Two upright side plates, 250 mm apart, form the mast of an air-balanced arm. Please design one plate that serves on either side. Datum: the middle of its lower edge, x forward.

Between the plates stand a foot, 220 mm long and 20 mm high, a front web at x 92 to 102 up to 495 mm, and a rear web at x −92 to −102 up to 755 mm. Three 30 mm pins cross both plates at x 0: lower link at 625 mm, upper link at 805, lift cylinder at 1,110.

The cylinder pulls forward with up to 18.2 kN and the lower link pushes back with about 20 kN; the two plates share both. A control cabinet hangs outside one plate on four M8 screws, at x ±80, heights 53 and 373. An M8 earthing stud enters the front edge at 635. Indoors; 300 plates a year.

Above the rear web the plates stand alone, so that is where I size them. At the web's top edge the cylinder's pull makes 18.2 kN × 355 mm = 6.5 kN m. Two plates of 220 × 15 mm have 242,000 mm³ together, which gives 27 MPa. Half of the lower link's push on a 30 × 15 mm bore is 22 MPa. S235 is ample for both.

The 220 mm width also leaves 8 mm outside each web for its weld. The plate is 1,203 mm high, with top corners rounded to 55 mm.

The outline and holes are laser cut. Welding would pull the pin bores out of line, so the laser cuts these to 28 mm only, and both plates are bored and reamed together to the 30 mm drawn afterwards. Every plate gets the cabinet's four threads and the one in its edge, so there is one drawing and no left or right.

The part in CadQuery (millimetres):

```python
"""Cheek, drawn lying flat: y is its height and z its thickness."""

import cadquery as cq


def corners(x, y):
    return [(-x, -y), (x, -y), (x, y), (-x, y)]


PITCH = {3: 0.5, 4: 0.7, 5: 0.8, 6: 1, 8: 1.25, 10: 1.5, 12: 1.75, 16: 2}
FLANGE_T = 20
TURNTABLE_Z = 1104
MAST_HUB_H = 51
MAST_FLANGE_Z = TURNTABLE_Z + FLANGE_T
MAST_Z = MAST_FLANGE_Z + FLANGE_T + MAST_HUB_H
CHEEK_W = 220
CHEEK_H = 1203
CHEEK_T = 15
CHEEK_R = 55
UPPER_Z, PIVOT_GAP, CYLINDER_RISE = 2000, 180, 305
MAST_PIVOTS = (UPPER_Z - PIVOT_GAP, UPPER_Z, UPPER_Z + CYLINDER_RISE)
EARTH_Z = 1830
LINK_BEARING = (30, 72, 19)  # 6306-2RS
PIN_D = LINK_BEARING[0]
CABINET_Z = 1408
CABINET_SCREWS = corners(80, 160)


def tapped(places, thread, depth, pitch=None):
    """Blind tapped holes: the core hole goes two pitches further."""
    pitch = pitch or PITCH[thread]
    return places.cboreHole(round(thread - pitch + 0.01, 1), thread, depth, depth + 2 * pitch)


EARTH_HOLE = (CHEEK_W / 2, EARTH_Z - MAST_Z, CHEEK_T / 2)
CABINET_HOLES = [(x, y + CABINET_Z - MAST_Z) for x, y in CABINET_SCREWS]

cheek = (
    cq.Workplane("XY")
    .box(CHEEK_W, CHEEK_H, CHEEK_T, centered=(True, False, False))
    .edges("|Z and >Y")
    .fillet(CHEEK_R)
    .faces(">Z")
    .workplane(origin=(0, 0, CHEEK_T))
    .pushPoints([(0, z - MAST_Z) for z in MAST_PIVOTS])
    .hole(PIN_D)
    .pushPoints(CABINET_HOLES)
    .hole(8)
)
cheek = tapped(cheek.faces(">X").workplane(origin=EARTH_HOLE), 8, 16)

result = cheek
```
